At each end of a lamp head's tilt axis we need a bearing that also holds the head at any angle. The datum is the flat, machined end of a 15 mm aluminium boss with an M6 screw on its axis. A 2.5 mm steel arm stands with its inner face 2 mm away and has an 8 mm hole. Screw and spring clamp the stack with about 290 N, and the arm's outer face slips against a steel washer. The two sides together must hold 0.5 N·m. Each bearing also carries up to 75 N across the axis. The head must stay exactly where the hand leaves it, outdoors. Two per lamp, 40,000 a year.

Rubber would grip well but wind up and let the head spring back, so the washer is hard nylon, PA6. The flange is 15 mm across and 2 mm thick, to match boss and gap. With an assumed friction of 0.2 at 5.1 mm mean radius, this face holds 290 × 0.2 × 5.1, about 0.3 N·m; two of them pass 0.5 before the outer faces help.

A collar, 8.1 mm across, presses into the arm's hole, so the washer stays with the arm and keeps steel off the screw. It is 2.2 mm long, 0.3 short of the arm's thickness, so the clamp bears on the arm and not on the collar. Under 75 N it sees 75 / (6 × 2.2), about 6 MPa, from the 6 mm screw. The part is injection moulded, with small chamfers at rim and collar.

The model, in FreeCAD:

```python
"""Friction washer. Hard, so the head stays where it is let go; the pair hold it with about 0.6 N m, and the arms' outer faces add as much. The collar is pushed into the arm."""

import FreeCAD as App
import Part
from FreeCAD import Vector

PIVOT_BOSS_D = 15
FRICTION_T, FRICTION_BORE, ARM_HOLE, COLLAR_L, COLLAR_GRIP = 2, 6.4, 8, 2.2, 0.1  # the washer's collar is the arm's bearing


def turned(*profile):
    """A body of revolution through (radius, height) corners."""
    corners = [Vector(r, 0, z) for r, z in profile]
    face = Part.Face(Part.makePolygon(corners + corners[:1]))
    return face.revolve(Vector(0, 0, 0), Vector(0, 0, 1), 360)


bore, collar, rim, end = FRICTION_BORE / 2, (ARM_HOLE + COLLAR_GRIP) / 2, PIVOT_BOSS_D / 2, FRICTION_T + COLLAR_L

result = turned((bore, 0), (rim - 0.5, 0), (rim, 0.5), (rim, FRICTION_T), (collar, FRICTION_T), (collar, end - 0.3), (collar - 0.3, end), (bore, end))
Part.show(result)
```
